This part lifts one corner of a PLCC chip out of its socket, while the plastic arm that carries it stands on the rim. Coordinates are from the arm's hinge axis, x outward, z up, in mm.

It hangs on a 1.5 pin at (12.9, 0.3) and slides between 1.5 pins at (12.4, −78) and (17.1, −78), in arm slots that narrow to 1.05. The arm's sole is at z −86.4. The socket's corner slot is 1.5 wide, 2 long and 5 deep, and the chip's underside lies 3.8 below the rim. Chips measure 12.7 to 41.4 across the corners; the arm leans from 6° outward to 4° inward to suit.

Load: 20 N down on the hook, plus 25 N outward from the chip's edge. The lift must stop after about 5.5 of travel, against the outer lower pin. Dry indoor use, no rust, 5,000 lifts. We need 60,000 a year.

The 2 mm slot length decides the hook: a shank of about 1 mm, a toe of 0.8 mm, and the rest for tilt. The toe's tip is at x 11.5. With the arm 6° out it stands 21.1 mm from the centre, clear of the largest chip's 20.7 mm.

Where the shank becomes narrow, the two loads make about 860 MPa, so I use full-hard 301 stainless, 0.8 mm thick, which yields near 965 MPa. At this volume it is pierced and blanked, then tumbled and passivated.

The hook ends 6.9 mm below the sole, so it reaches the slot's floor before the sole touches the rim. Its ledge rises 0.1 mm toward the tip to hold the chip.

A parallel runner, 2.7 mm wide, fills most of the 3.2 mm between the lower pins. Below it a spur meets the outer pin after 5.45 mm. The eye is 1.8 mm, so that the blade can swing on its pin.

The model, in CadQuery:

```python
"""Hook blade."""

import cadquery as cq

ANCHOR = (12.9, 0.3)
BLADE_T, EYE_D = 0.8, 1.8
ROOT_IN, ROOT_OUT = (9.1, 3.8, 3), (16.3, 3.8, 3.5)  # the end inside the arm's upper slot
KNEE_OUT, KNEE_IN, KNEE_R = (18.3, -65.7), (16, -66.5), 5
RUNNER_OUT, RUNNER_IN = (16.3, -75.5), (13.6, -78.5)
SPUR_TIP, SPUR_Z, SPUR_HEIGHT, SPUR_R, STEP_Z, STEP_R = 17.6, -84.2, 0.9, 0.4, -84.5, 1
SHANK_IN, SHANK_OUT, SHANK_R = (12.1, -86), (13.2, -86.3), 2  # from here it leans out, to stand clear in the slots of small sockets
THROAT_X, HOOK_BACK, LEDGE_Z, HOOK_END = 12.3, 13.3, -92.3, -93.3
TOE, TOE_RISE = 0.8, 0.1  # the ledge rises toward its tip and keeps a large chip from sliding off
HOOK_HEEL_R, TOE_R, LEDGE_R = 1, 0.7, 0.2


def outline(corners):
    """A polygon, rounded at the corners that have a radius."""
    shape = cq.Sketch().face(cq.Wire.makePolygon([cq.Vector(*c[:2]) for c in corners], close=True))
    for x, y, radius in (c for c in corners if len(c) == 3):
        shape = shape.vertices(cq.selectors.NearestToPointSelector((x, y, 0))).fillet(radius).reset()
    return shape


def blade_corners():
    """From the root down the outer edge, round the hook, and up the inner edge."""
    spur = [(RUNNER_OUT[0], SPUR_Z, SPUR_R), (SPUR_TIP, SPUR_Z, SPUR_R), (SPUR_TIP, SPUR_Z - SPUR_HEIGHT, SPUR_R)]
    hook = [(HOOK_BACK, HOOK_END, HOOK_HEEL_R), (THROAT_X - TOE, HOOK_END, TOE_R),
            (THROAT_X - TOE, LEDGE_Z + TOE_RISE, LEDGE_R), (THROAT_X, LEDGE_Z, LEDGE_R)]
    return [ROOT_IN, ROOT_OUT, (*KNEE_OUT, KNEE_R), (*RUNNER_OUT, KNEE_R), *spur, (*SHANK_OUT, SHANK_R), *hook,
            (*SHANK_IN, SHANK_R), (RUNNER_IN[0], STEP_Z, STEP_R), (*RUNNER_IN, KNEE_R), (*KNEE_IN, KNEE_R)]


profile = outline(blade_corners()).push([ANCHOR]).circle(EYE_D / 2, mode="s").reset()
blade = cq.Workplane("XZ").placeSketch(profile).extrude(BLADE_T / 2, both=True)

result = blade
```
